A vacuum lifter hangs each suction cup under a square stainless 304 rail that also carries the vacuum. One hollow G1/2 screw passes down through the rail into the cup's plate. This part takes the screw's clamp through the thin-walled rail and lets the air across.

Heights are from the rail's underside, on the screw's axis:
- Rail: 31.75 mm square, 2 mm wall; hole 25 mm below, 21.5 mm above.
- Cup plate's top at -8.1 mm, with a 21 × 26 × 1.5 mm sealing washer on it.
- Screw: 20.955 mm thread, 18 mm waist, 8 mm cross hole at +15.9 mm, stopping at any angle.
- A second sealing washer lies on the rail's top.
- Load: full screw clamp, plus 98 N pull at proof.
- Airtight at -75 kPa; no machining once the frame is joined.
- 600 a year.

The clamp would dent the rail's 2 mm top wall, so the bush must prop that wall from inside. I turn it from 304, which welds to the rail.

A 24.8 mm body enters the 25 mm hole and ends 29.75 mm up, exactly under the top wall. Its 21.5 mm bore clears the thread and leaves 1.75 mm all round the screw's waist. Air can therefore reach the 12 mm cross hole whichever way the screw stops.

Below the rail a 28 mm foot, 6.6 mm high, fills the gap down to the sealing washer and is wider than its 26 mm. The only weld runs round the foot's shoulder. That keeps it a foot's height from the lower sealing face and a rail's height from the upper one, so neither needs facing afterwards.

The part in build123d (millimetres):

```python
"""Rail bush. Goes up into the rail as far as its foot, and props the top wall. Its one seam lies at the foot's shoulder, clear of both sealing rings."""

from collections import namedtuple
from math import radians, tan
from build123d import *

X, Y, Z = Vector(1, 0, 0), Vector(0, 1, 0), Vector(0, 0, 1)
DRILL_POINT = 118
Bore = namedtuple("Bore", "at along d depth thread tapped", defaults=(None, 0))
TUBE = 31.75
TUBE_WALL = 2
FRAME_Z = 66
RAIL_BOTTOM = FRAME_Z - TUBE / 2
BUSH_D = 24.8
BUSH_BORE = 21.5
BUSH_CROSS = 12
BUSH_FOOT_D, BUSH_TOP = 28, TUBE - TUBE_WALL
PLATE_TOP = 42
SEALING_RING = (21, 26, 1.5)  # DIN 7603 A 21 x 26
BUSH_FOOT = RAIL_BOTTOM - PLATE_TOP - SEALING_RING[2]


def seat(point, axis=Z, turn=0):
    """The place of a piece whose own z lies along axis."""
    return Location(Plane(point, x_dir=Y if abs(axis.X) == 1 else X, z_dir=axis)) * Rot(0, 0, turn)


def half_section(points):
    """A sketch of (radius, z) points, to revolve about z."""
    with BuildSketch(Plane.XZ) as section:
        with BuildLine():
            Polyline(points, close=True)
        make_face()
    return section.sketch


def steps(*lengths):
    """The half section of a solid stepped shaft: (diameter, from z, to z) for each step."""
    return half_section([(0, lengths[0][1]), *[(d / 2, z) for d, *ends in lengths for z in ends], (0, lengths[-1][2])])


def drill(*bores):
    """Cuts drilled and tapped holes, with the drill's point, from the piece in hand."""
    for bore in bores:
        radius, point = bore.d / 2, bore.d / 2 / tan(radians(DRILL_POINT / 2))
        mouth = [(bore.thread.d / 2, 0), (bore.thread.d / 2, bore.tapped), (radius, bore.tapped)] if bore.thread else [(radius, 0)]
        section = half_section([(0, 0), *mouth, (radius, bore.depth), (0, bore.depth + point)])
        revolve(seat(bore.at, bore.along) * section, Axis(bore.at, bore.along), mode=Mode.SUBTRACT)


def rim(part, z, radius):
    """The circular edges of that radius at height z."""
    return [e for e in part.edges().filter_by(GeomType.CIRCLE) if abs(e.arc_center.Z - z) < 1e-3 and abs(e.radius - radius) < 1e-3]


BUSH_BORES = [Bore((0, BUSH_D / 2, TUBE / 2), -Y, BUSH_CROSS, BUSH_D + 1)]

with BuildPart() as bush:
    revolve(steps((BUSH_FOOT_D, -BUSH_FOOT, 0), (BUSH_D, 0, BUSH_TOP)), Axis.Z)
    chamfer(rim(bush, BUSH_TOP, BUSH_D / 2), 0.4)
    Hole(BUSH_BORE / 2)
    drill(*BUSH_BORES)

result = bush.part
```
